Furniture should not be marked when a 2.7 kg robot vacuum runs into it at 0.3 m/s. Its hard bumper is a half ring of outer radius 165 about the robot's centre, with a groove around it for a soft strip. The groove is 1 deep, with its floor at radius 164. It runs from 28.2 to 31.8 mm above the floor at its bottom and from 28 to 32 at its mouth, and it ends on both sides 8 mm ahead of the centre. The strip must touch a flat wall before anything hard does, stay in place when it rubs along skirting boards, and keep the robot under 375 across. Make 100,000 a year.

Each knock brings ½ × 2.7 × 0.3² = 0.12 J. The hard bumper carries the blow, so the strip only has to be soft and leave no marks. EPDM does that and ages well in light.

It is pressed as a half ring at its final radius, so it lies in the groove without tension that would lift its ends.

The section is 2.4 deep: 1 sits in the groove and 1.4 stands proud, at radius 166.4. That puts rubber ahead of every hard face and adds under 3 mm to the robot's width.

The part in the groove has the groove's own tapered section, which gives glue on three sides. Outside, the section narrows in two steps to a flat 1.4 high, so nothing catches when it rubs along a board. The mould parts at the lower edge of that flat. The ends stop 0.2 short of the groove's ends.

The part in CadQuery (millimetres):

```python
"""Bumper rubber."""

import cadquery as cq

BODY_R = 165
RUBBER_Z, RUBBER_TOP, RUBBER_END = 28, 32, 8


def spun(points):
    """The profile (radius, height) revolved about an upright axis."""
    return (
        cq.Workplane("XZ")
        .polyline(points)
        .close()
        .revolve(360, (0, 0), (0, 1))
        .rotate((0, 0, 0), (0, 0, 1), 180)
    )


def front_half(solid, end):
    front = cq.Workplane("XY", origin=(end, 0, 0)).box(200 - end, 400, 100, centered=(False, True, False))
    return solid.intersect(front)


rubber = front_half(
    spun([(BODY_R - 1, RUBBER_Z + 0.2), (BODY_R, RUBBER_Z), (BODY_R + 1, RUBBER_Z + 0.4), (BODY_R + 1.4, RUBBER_Z + 1.3),
          (BODY_R + 1.4, RUBBER_TOP - 1.3), (BODY_R + 1, RUBBER_TOP - 0.4), (BODY_R, RUBBER_TOP), (BODY_R - 1, RUBBER_TOP - 0.2)]),
    RUBBER_END + 0.2,
)

result = rubber
```
